- Tail of a small quadcopter and handle of its battery pack: it completes the body, houses the charger and locks the pack in.
- Datum: body joint plane z = 0, centreline x = 0, tail toward +y.
- Body ends at y 31.5: 28.6 wide, z −20 to 9.9.
- Pack: 22.6 wide, z −12.9 to −1.3, rear end y 36.5; joined to this part for good.
- Charging board: 24.6 wide, 0.8 thick, underside z −0.1, y 32.7 to 43.1, rear corners cut 4.4. It enters from the front. Three thin leads rise to it from the pack at x 5.7 to 9.3, y 34, and a wall on the pack, y 31.7 to 32.6, then stands before it.
- USB mouth 8.04 x 3 at z 1.95, facing back at y 44.3. Lamps under (±8, 40).
- Lock: a window in the belly, 11.2 wide, y 4.7 to 16.8; belly wall z −19 to −20. A circuit board lies forward of y 4.5.
- One finger frees it, without tools; it holds a 29 g pack in a 1 m fall.
- In view. 200,000 a year.

The lock has to spring and the tail has to match the body, so both are one ABS injection moulding, painted. It is a cup with walls of about 1 mm, drawn lengthwise.

- **Latch.** A tongue runs forward under the pack to y 5. It is about 2 mm thick at the cap and 1.2 at the tip, so the bending spreads along it. Its hook ends at z −19.85, 0.85 mm past the belly's inner face and just short of flush outside. A finger in the window pushes it up, at an estimated 5 to 7 N, to be tested, as is its hold in a fall.
- **Pack.** Two shelves take its end above and below, and ribs between them stop it at y 36.5. Cement holds it.
- **Charger.** The board slides onto the upper shelf under two side lips. A notch in the shelf lets its leads through, and the pack's wall keeps it from sliding out when a USB plug is pushed in. The port is 8.64 x 3.4 mm, so the USB mouth ends flush in it. Two 1 mm holes show the lamps.

The latch's underside and the lamp holes lie across the draw and need slides.

The part in FreeCAD (millimetres):

```python
"""Battery cap."""

import math

import FreeCAD as App
import Part
from FreeCAD import Vector

WALL = 1.0
RIB = 1.0
DRAFT = 1.5
PLAY = 0.1
CORNER_R, ROOT_R = 0.5, 0.3  # inside corners between walls, and at a rib's root where a neighbour lies close
TAIL_Y = 31.5
CROWN_N = 2.6
BELLY_N = 3.6
HALF_WIDTH, CROWN, BELLY = 14.3, 10, 20
CAP = [(TAIL_Y, 14.1, 9.7, 19.8), (36, 14, 9.4, 19.3), (39, 13.7, 8.9, 18.5), (41, 12.8, 8, 17.4), (43, 10.9, 6.3, 15.3), (44, 8.8, 4.5, 13.2), (44.3, 7.2, 3.2, 11.7)]
CAP_ROOM = [(31, 13.1, 8.7, 18.8), (36, 12.9, 8.3, 18.2), (39, 12.5, 7.8, 17.4), (41, 11.4, 6.7, 16), (42.5, 9.8, 5.3, 14.3), (43.3, 8, 3.8, 12.5)]
CAP_HOLE_D, CAP_HOLES = 1.0, [(-8, 40), (8, 40)]  # the charge lamps shine through these
PACK_REAR = 36.5
PACK_FLOOR = -12.9
PACK_TOP = -1.3
LATCH_TIP = 5
LATCH_CATCH = 16.5
LATCH_W = 9.6
LATCH_T = 2.3
LATCH_TIP_T = 1.2
LATCH_Z = -18.6
CHARGER_W = 24.6
CHARGER_T = 0.8
CHARGER_Z = -0.1
CHARGER_FRONT = 32.7
CHARGER_PADS = [(9.3, 34), (7.5, 34), (5.7, 34)]
LEAD_SLOT = (4.8, 10.4)
USB_H = 2.5
FLARE_W = 8.04
FLARE_H = 3
USB_Z = CHARGER_Z + CHARGER_T + USB_H / 2


def slope(degrees):
    return math.tan(math.radians(degrees))


def even(rows, count):
    """Rows at even steps, on curves that pass through the given ones and never overshoot them."""
    steps = [math.hypot(b[0] - a[0], max(abs(v - u) for u, v in zip(a[1:], b[1:]))) for a, b in zip(rows, rows[1:])]
    rates = [[(v - u) / h for u, v in zip(a, b)] for a, b, h in zip(rows, rows[1:], steps)]
    slopes = [rates[0], *([2 * p * q / (p + q) if p * q > 0 else 0 for p, q in zip(a, b)] for a, b in zip(rates, rates[1:])), rates[-1]]
    out = []
    for i in range(count):
        s, k = i * sum(steps) / (count - 1), 0
        while k < len(steps) - 1 and s > steps[k]:
            s, k = s - steps[k], k + 1
        t, h = s / steps[k], steps[k]
        out.append([(1 + 2 * t) * (1 - t) ** 2 * a + t * (1 - t) ** 2 * h * p + t * t * (3 - 2 * t) * b + t * t * (t - 1) * h * q
                    for a, b, p, q in zip(rows[k], rows[k + 1], slopes[k], slopes[k + 1])])
    return out


def inset(rows, wall, columns):
    """The rows of a surface that lies one wall further in."""
    near = [(rows[max(k - 1, 0)], rows[min(k + 1, len(rows) - 1)]) for k in range(len(rows))]
    return [[v - wall * math.hypot(1, (b[i] - a[i]) / (b[0] - a[0])) * (i in columns) for i, v in enumerate(row)] for row, (a, b) in zip(rows, near)]


def spline(points, start, end):
    """A smooth cubic through the points, one unit of parameter apart, with these derivatives at its ends."""
    n = len(points) - 1
    poles = [points[0] + start * (1 / 3), *points[1:-1], points[-1] - end * (1 / 3)]
    for _ in range(50):  # settles on the poles whose curve meets every point
        for i in range(1, n):
            a = 1 / 4 if i == 1 else 1 / 6
            c = 1 / 4 if i == n - 1 else 1 / 6
            poles[i] = (points[i] - poles[i - 1] * a - poles[i + 1] * c) * (1 / (1 - a - c))
    curve = Part.BSplineCurve()
    curve.buildFromPolesMultsKnots([points[0], *poles, points[-1]], [4] + [1] * (n - 1) + [4], [float(k) for k in range(n + 1)], False, 3)
    return curve.toShape()


def arch(y, half, high, n, base=0, draft=DRAFT):
    """Half a superellipse across y, whose flanks lean in by the draft. n: 2 is an ellipse, 4 is full."""
    lean, turns = slope(draft) * abs(high), [k * math.pi / 400 for k in range(401)]
    rise = [abs(math.sin(t)) ** (2 / n) if 0 < k < 400 else 0 for k, t in enumerate(turns)]
    fine = [Vector((half - lean * r) * math.copysign(abs(math.cos(t)) ** (2 / n), math.cos(t)), y, base + high * r) for t, r in zip(turns, rise)]
    run = [0]
    for a, b in zip(fine, fine[1:]):
        run.append(run[-1] + (b - a).Length)
    points = [fine[0]]
    for k in range(1, 12):
        s = run[-1] * k / 12
        i = sum(r <= s for r in run) - 1
        points.append(fine[i] + (fine[i + 1] - fine[i]) * ((s - run[i]) / (run[i + 1] - run[i])))
    points.append(fine[-1])
    ways = [Vector(-lean, 0, way * high).normalize() * (run[-1] / 12) for way in (1, -1)]
    return spline(points, *ways)


def oval(upper, lower):
    """One smooth line round two arches, from crown to crown."""
    over, under = upper.discretize(13), lower.discretize(13)
    way = Vector(-upper.Length / 12, 0, 0)
    return spline(over[6:12] + under[12:0:-1] + over[:7], way, way)


def cap_body(room=False, wall=0.0):
    """The battery cap's outer body, or the room in it."""
    rows = even(inset(CAP_ROOM if room else CAP, wall, (1, 2, 3)), 14)
    sections = [[arch(y, half, crown, CROWN_N), arch(y, half, -belly, BELLY_N)] for y, half, crown, belly in rows]
    return Part.makeLoft([Part.Wire([oval(*arches)] if room else arches) for arches in sections], True, False, False, 8)


def prism(points, way):
    """A polygon, extruded."""
    return Part.Face(Part.makePolygon([*points, points[0]])).extrude(way)


def inside_corners(part, where):
    """The edges at which two faces meet in a sharp inside corner. where: picks them by their middle point."""
    corners, probe = [], 0.02
    for edge in part.Edges:
        if edge.Degenerated:
            continue
        middle = edge.valueAt(edge.getParameterByLength(edge.Length / 2))
        if not where(middle):
            continue
        faces = [face for face in part.Faces if any(edge.isSame(e) for e in face.Edges)]
        pair = [face.normalAt(*face.Surface.parameter(middle)) for face in faces]
        if len(pair) < 2 or math.degrees(pair[0].getAngle(pair[-1])) <= 30:
            continue
        if part.Solids[0].isInside(middle + (pair[0] - pair[-1]).normalize() * probe, 1e-6, True):
            corners.append(edge)
    return corners


def latch_plan(end):
    """The latch from its tip to y = end; it widens toward the cap."""
    w = LATCH_W / 2 + (end - LATCH_TIP) * slope(0.7)
    return [(-LATCH_W / 2, LATCH_TIP), (LATCH_W / 2, LATCH_TIP), (w, end), (-w, end)]


rear = CAP[-1][0]

# shelves that take the pack's end, and the ribs between them
lean = (rear - PACK_REAR) * slope(0.6)
shelves = []
for z, way in ((PACK_TOP + 0.05, 1), (PACK_FLOOR - 0.05, -1)):
    outline = [(CHARGER_FRONT, z + way * 0.05), (rear, z - way * lean), (rear, z + way * (RIB + 0.15)), (CHARGER_FRONT, z + way * (RIB + 0.03))]
    shelves.append(prism([Vector(-HALF_WIDTH, y, h) for y, h in outline], Vector(2 * HALF_WIDTH, 0, 0)))
lead_slot = Part.makeBox(LEAD_SLOT[1] - LEAD_SLOT[0], CHARGER_PADS[0][1] + 1 - TAIL_Y, CHARGER_Z + 1 - (PACK_TOP - 1),
                         Vector(LEAD_SLOT[0], TAIL_Y, PACK_TOP - 1))
inside = shelves[0].fuse(shelves[1]).cut(lead_slot)
ribs = []
for side in (1, -1):  # lips that keep the charge board on the upper shelf
    z = CHARGER_Z + CHARGER_T + PLAY
    outline = [(CHARGER_FRONT, z + lean), (rear, z - lean), (rear, z + RIB + 3 * lean), (CHARGER_FRONT, z + RIB + lean)]
    ribs.append(prism([Vector(side * (CHARGER_W / 2 - 1), y, h) for y, h in outline], Vector(side * HALF_WIDTH, 0, 0)))
for x in (-5, 5):
    outline = [(x - RIB / 2, PACK_REAR), (x + RIB / 2, PACK_REAR), (x + RIB / 2 + lean, rear), (x - RIB / 2 - lean, rear)]
    ribs.append(prism([Vector(u, v, PACK_FLOOR - 0.5) for u, v in outline], Vector(0, 0, PACK_TOP - PACK_FLOOR + 1)))
inside = inside.multiFuse(ribs).removeSplitter()
inside = inside.common(cap_body(True, -WALL / 2))

# latch, with a rounded root where it meets the cap
outline = [(TAIL_Y, LATCH_Z - ROOT_R), (TAIL_Y, LATCH_Z - 0.6), (35, LATCH_Z - 0.3), (39, LATCH_Z + 0.7), (41.4, LATCH_Z + LATCH_T),
           (LATCH_TIP, LATCH_Z + LATCH_TIP_T), (LATCH_TIP, LATCH_Z), (LATCH_TIP + 2.2, -BELLY + 0.15), (LATCH_CATCH, -BELLY + 0.15),
           (LATCH_CATCH, LATCH_Z), (TAIL_Y - ROOT_R, LATCH_Z)]
points = [Vector(-LATCH_W, y, z) for y, z in outline]
bend = ROOT_R * (1 - math.sqrt(0.5))
root = Part.Arc(points[-1], Vector(-LATCH_W, TAIL_Y - bend, LATCH_Z - bend), points[0]).toShape()
profile = Part.Wire([Part.LineSegment(a, b).toShape() for a, b in zip(points, points[1:])] + [root])
latch = Part.Face(profile).extrude(Vector(2 * LATCH_W, 0, 0))
latch = latch.common(prism([Vector(x, y, -BELLY - 1) for x, y in latch_plan(rear)], Vector(0, 0, 5)))

cap = cap_body().cut(cap_body(True))
cap = cap.fuse(inside).fuse(latch).removeSplitter()
behind, shelf = CHARGER_FRONT + PLAY, PACK_TOP + RIB / 2
cap = cap.makeFillet(CORNER_R, inside_corners(cap, lambda p: p.y > behind and p.z < PACK_FLOOR - RIB or p.y > PACK_REAR + PLAY and p.z < shelf))  # all but the pack's seat
cap = cap.makeFillet(ROOT_R, inside_corners(cap, lambda p: p.y > PACK_REAR and p.z > shelf))  # round the charge board
for x, y in CAP_HOLES:
    cap = cap.cut(Part.makeCylinder(CAP_HOLE_D / 2, CROWN, Vector(x, y, CROWN / 2)))

# the charge port
port_w, port_h = FLARE_W + 6 * PLAY, FLARE_H + 4 * PLAY
port = Part.makeBox(port_w, 2 * WALL, port_h, Vector(-port_w / 2, rear - 2 * WALL, USB_Z - port_h / 2))
port = port.makeFillet(0.6, [e for e in port.Edges if e.BoundBox.YLength > WALL])
cap = cap.cut(port).removeSplitter()

result = cap
Part.show(result)
```
